Four upright panels form the head of a small wooden robot. This part covers them and holds them square. The datum is the middle of the head, x to the right, y to the rear.
- Side panels: 2.5 thick, centred at x ±29. Each has a tab 11.8 long at y 0, which takes a 2.3 × 4 tapping screw from above, head 5 across.
- Face and back panels: 65 wide, 2.5 thick, centred at y ±23.75. Each has a tab 11.8 long at x 0, without a screw.
- All tabs stand up 2.3.
- Children lift the head by this part to empty the bank, so it should offer an edge to grip and no sharp corners.
- Indoor use; 50,000 a year.

Four slots in one plate hold the panels square, and the laser places them all in a single cut. The plate is 2.5 mm plywood, so the 2.3 mm tabs end just below its surface and the screw heads press on the plate, not on the tabs.

Each slot is 12 × 2.7 mm, which gives the tab 0.2 mm of play both ways. Only the two side slots get screws. Their 5 mm heads span the slot and bear on wood at both sides.

The outline is 65 × 55 mm. Its sides are in line with the face and back panels' edges. At front and rear it stands out 2.5 mm, as a lip for the fingers. That also leaves wood outside the slots: 2.15 mm at the sides, 2.4 mm at front and rear. The corners have a 3 mm radius. The plate is symmetrical, so it can go on any way round.

The model, in CadQuery:

```python
"""Head top."""

import cadquery as cq

T = 2.5  # basswood plywood, as sold for model kits
PLAY = 0.2
SLOT_W = T + PLAY
LONG_SLOT = 12
WIDTH = 65
DEPTH = 45
SIDE_X = 29  # middle of the side panels
PLATE_DEPTH = 55
PLATE_R = 3
END_Y = DEPTH / 2 + T / 2  # middle of the face and back panels


def pair(x, y):
    return [(-x, y), (x, y)]


def cap_blank():
    """The plate's outline and its four slots."""
    return (
        cq.Workplane("XY")
        .rect(WIDTH, PLATE_DEPTH)
        .extrude(T)
        .edges("|Z")
        .fillet(PLATE_R)
        .cut(slots(pair(SIDE_X, 0), SLOT_W, LONG_SLOT))
        .cut(slots([(0, -END_Y), (0, END_Y)], LONG_SLOT, SLOT_W))
    )


def slots(places, length, width):
    return cq.Workplane("XY").pushPoints(places).rect(length, width).extrude(T)


result = cap_blank()
```
